- One of two upright rails that carry a panelboard's interior, here the left one. Distances run left from the cabinet's centreline, heights from its bottom, depths from the box's back.
- M6 studs: 133.5 mm out, heights 63.5 and 825.5; seats at depth 8. Their nuts are tightened from the front.
- Insulating bases slide down between the rails. Their edges are 97.3 mm out, and they grip a 2 mm flange whose front is at depth 31.5. Breakers reach 109.5 mm out.
- Brackets 16 mm wide, inside bend radius 1.5 mm, stand against the flange's edge with their feet behind it: M5 screws 106 mm out, heights 141.5 and 724. The upper one slides in from above.
- Plastic parts: 4.8 mm tapping screws at 106/296.5 (into the plastic) and 110.5/256 (into the rail); 3.6 mm peg at 110.5/163.
- Load: half of about 12 kg, 59 N. It also earths the brackets.
- 12,000 a year.

The studs' seats and the bases' flange lie 23.5 mm apart in depth, so the rail is a Z. It is blanked and pierced from 2 mm galvanised sheet, then folded on a brake. The bare zinc carries the earth connection.

- **Foot:** it turns outward. The studs' axes then lie 24 mm beyond the breakers' ends, open to a tool from the front. Holes of 7 mm give the studs 0.5 mm of play all round.
- **Flange:** its edge is 97.5 mm out, 0.2 mm from the bases, which slide along it.
- **Notches:** the edge is cut back 1.5 mm at each bracket to clear the inside of its bend. The upper notch runs out to the rail's end, because that bracket arrives from above.
- **Holes:** 5.2 mm where screws pass through, 3.8 mm where a 4.8 mm tapping screw bites or the peg enters.
- **Length:** 790 mm, 14 mm past each stud.

Seven more flange holes, and further holes and two slots in the foot, are spare.

CAD program (build123d, mm):

```python
"""Left rail, lying on its back. X = 0 is the cabinet's centreline, and the rail lies at negative X;
Y runs up from height 444.5; Z runs forward from the flange's front, at depth 31.5."""

from itertools import pairwise
from math import radians, tan
from build123d import *

SIDES = (-1, 1)
TAPPING_PILOT = 3.8
TAPPING_CLEAR = 5.2
BLANK_CORNER = 0.7
HEIGHT = 889
MID_Z = HEIGHT / 2
SHEET = 1.5
MOUNT_X = 133.5
MOUNT_Y = 381
LEVELLER_DEPTH = 4
LEVELLER_THICK = 4
RAIL_THICK, RAIL_LENGTH = 2, 790
RAIL_INNER, RAIL_WEB, RAIL_OUTER, RAIL_SCREW_X = 97.5, 119, 145, 106
RAIL_FOOT_DEPTH, RAIL_DEPTH = LEVELLER_DEPTH + LEVELLER_THICK, 31.5
RAIL_SPARE_ZS = (745, 684, 672.5, 591.5, 519, 370, 129.5)
RAIL_FOOT_HOLES = ((196, 4), (214, 5.5), (268, 4), (363, 5))
RAIL_SLOT_Y, RAIL_SLOT, RAIL_STUD_HOLE = 287.5, (10, 6), 7
BRACKET_ZS = (141.5, 724)
BRACKET_WIDTH = 16
BRACKET_NOTCH = BRACKET_WIDTH + 1
MAINS_Z = 259
MAINS_SCREW_Y = 37.5
SUPPORT_SCREW_X, SUPPORT_SCREW_Y, SUPPORT_PEG_Y = 110.5, -3, -96


def strip(path, thick, radius, plane=Plane.XY):
    """Section of a folded sheet: path is its middle line, radius the inside of every bend."""
    points = [Vector(p) for p in path]
    ways = [(b - a).normalized() for a, b in pairwise(points)]
    lefts = [Vector(-way.Y, way.X) * thick / 2 for way in ways]
    with BuildSketch(plane) as sketch:
        with BuildLine():
            for side in SIDES:
                here = points[0] + lefts[0] * side
                for k, corner in enumerate(points[1:-1]):
                    setback = (radius + thick / 2) * tan(radians(ways[k].get_angle(ways[k + 1])) / 2)
                    start = corner - ways[k] * setback + lefts[k] * side
                    Line(here, start)
                    here = corner + ways[k + 1] * setback + lefts[k + 1] * side
                    TangentArc(start, here, tangent=ways[k])
                Line(here, points[-1] + lefts[-1] * side)
            for k in (0, -1):
                Line(points[k] + lefts[k], points[k] - lefts[k])
        make_face()
    return sketch.sketch


def pierce(sketch, reach=200):
    extrude(sketch, reach, both=True, mode=Mode.SUBTRACT)


RAIL_PATH = [(RAIL_INNER, -RAIL_THICK / 2), (RAIL_WEB, -RAIL_THICK / 2),
             (RAIL_WEB, RAIL_FOOT_DEPTH - RAIL_DEPTH + RAIL_THICK / 2), (RAIL_OUTER, RAIL_FOOT_DEPTH - RAIL_DEPTH + RAIL_THICK / 2)]


def make_right_rail():
    mains = MAINS_Z - MID_Z
    with BuildPart() as part:
        extrude(strip(RAIL_PATH, RAIL_THICK, RAIL_THICK, Plane.XZ), RAIL_LENGTH / 2, both=True)
        with BuildSketch() as holes:
            with Locations(*[(RAIL_SCREW_X, z - MID_Z) for z in RAIL_SPARE_ZS + BRACKET_ZS], (RAIL_SCREW_X, mains + MAINS_SCREW_Y)):
                Circle(TAPPING_CLEAR / 2)
            with Locations(*[(SUPPORT_SCREW_X, mains + y) for y in (SUPPORT_SCREW_Y, SUPPORT_PEG_Y)]):
                Circle(TAPPING_PILOT / 2)
            with Locations((MOUNT_X, 0)):
                for y, d in (*RAIL_FOOT_HOLES, (MOUNT_Y, RAIL_STUD_HOLE)):
                    with GridLocations(0, 2 * y, 1, 2):
                        Circle(d / 2)
                with GridLocations(0, 2 * RAIL_SLOT_Y, 1, 2):
                    SlotOverall(*RAIL_SLOT, rotation=90)
            # Notches clear the inside of the brackets' bends, so that these stand close to the rail.
            # The upper one runs out to the end, because its bracket slides in from above
            for z, length in zip(BRACKET_ZS, (BRACKET_NOTCH, RAIL_LENGTH)):
                with Locations((RAIL_INNER, z - MID_Z - BRACKET_NOTCH / 2)):
                    RectangleRounded(2 * SHEET, length, BLANK_CORNER, align=(Align.CENTER, Align.MIN))
        pierce(holes.sketch)
    return part.part


piece = make_right_rail()

with BuildPart() as part:
    add(piece)
    mirror(about=Plane.YZ, mode=Mode.REPLACE)

result = part.part
```
